Eight suction cups hang under the tubes of a glass lifter. This part joins one cup to its tube and lets it float. 2,400 a year.

Datum: centre of the cup's flat metal top.
- Four M8 tapped holes, 48 mm apart along the tube and 20 mm across it.
- A spring of 24 mm outside diameter stands on the datum and pushes against the tube.
- The tube is 50 mm square with 6 mm corners, its axis 60 mm up when the cup hangs.
- A bolt crosses the tube on that axis. On each side it carries a 14 mm bush, with 7.5 mm between the tube and the bush's 28 mm flange. The two bushes have 1 mm of end play in all on the bolt, so a flange that is pushed outward gives way by that much.

The cup must rise 10 mm from hanging and rock 3 degrees along the tube. It carries up to 2 kN, downward, along the tube or across it. Outdoor use.

A U of 6 mm S355 straddles the tube, with 52 mm between its legs. Each leg has 1 mm to the tube and 0.5 mm to the bush's flange.

The load across the tube decides the thickness. A leg presses on the tube's side just above its corner, 38 mm over the middle of the floor: 2 kN x 38 mm = 76 N m. On 66 x 6 mm that is 190 MPa. A 4 mm leg would see 430 MPa and yield.

Upright slots, 14.3 mm wide, give the 10 mm of float. The cup hangs with the bush at the slot's top, and the rounded ear leaves 13 mm of steel above it. A 25 mm hole in the floor locates the spring.

The blank is laser-cut. The U is too deep and narrow for a press brake, so it is formed in a U-die. The slots are pierced in line, and the floor is drilled last. Zinc plating protects the sliding faces without a thick coat.

CAD program (CadQuery, mm):

```python
"""Pad bracket. x runs along the tube; z = 0 is the glass, 30 mm below the cup's metal top."""

import math

import cadquery as cq

CLEARANCE = {3: 3.2, 4: 4.5, 8: 9, 10: 11}
TUBE_Z = 90
BACKPLATE_TOP = 30
BRACKET_THICK, BRACKET_BEND, BRACKET_INSIDE, BRACKET_LENGTH, BRACKET_EAR_R = 6, 8, 52, 66, 20
BRACKET_SCREWS = (48, 20)
PAD_FLOAT = 10
PAD_BUSH_D = 14
PAD_SLOT = 14.3
PAD_SPRING_SEAT = 25


def bent_block(width, bottom, top, radius):
    """A block along the tube with its two lower long edges rounded."""
    return (
        cq.Workplane("XY", origin=(0, 0, bottom))
        .box(BRACKET_LENGTH, width, top - bottom, centered=(True, True, False))
        .edges("|X and <Z")
        .fillet(radius)
    )


top, shoulder = TUBE_Z + BRACKET_EAR_R, BACKPLATE_TOP + 2 * (BRACKET_THICK + BRACKET_BEND)
half = BRACKET_LENGTH / 2
ear_x = BRACKET_EAR_R * math.cos(math.radians(20))
ear_z = TUBE_Z + BRACKET_EAR_R * math.sin(math.radians(20))

profile = (
    cq.Workplane("XZ")
    .moveTo(-half, 0)
    .lineTo(half, 0)
    .lineTo(half, shoulder)
    .lineTo(ear_x, ear_z)
    .threePointArc((0, top), (-ear_x, ear_z))
    .lineTo(-half, shoulder)
    .close()
    .moveTo(0, TUBE_Z - PAD_FLOAT / 2)
    .slot2D(PAD_FLOAT + PAD_BUSH_D, PAD_SLOT, 90)
    .extrude(BRACKET_INSIDE, both=True)
)

bracket = (
    bent_block(BRACKET_INSIDE + 2 * BRACKET_THICK, BACKPLATE_TOP, top, BRACKET_BEND + BRACKET_THICK)
    .cut(bent_block(BRACKET_INSIDE, BACKPLATE_TOP + BRACKET_THICK, top, BRACKET_BEND))
    .intersect(profile)
    .faces("<Z")
    .workplane(origin=(0, 0, BACKPLATE_TOP))
    .hole(PAD_SPRING_SEAT)
    .rarray(*BRACKET_SCREWS, 2, 2)
    .hole(CLEARANCE[8])
)

result = bracket
```
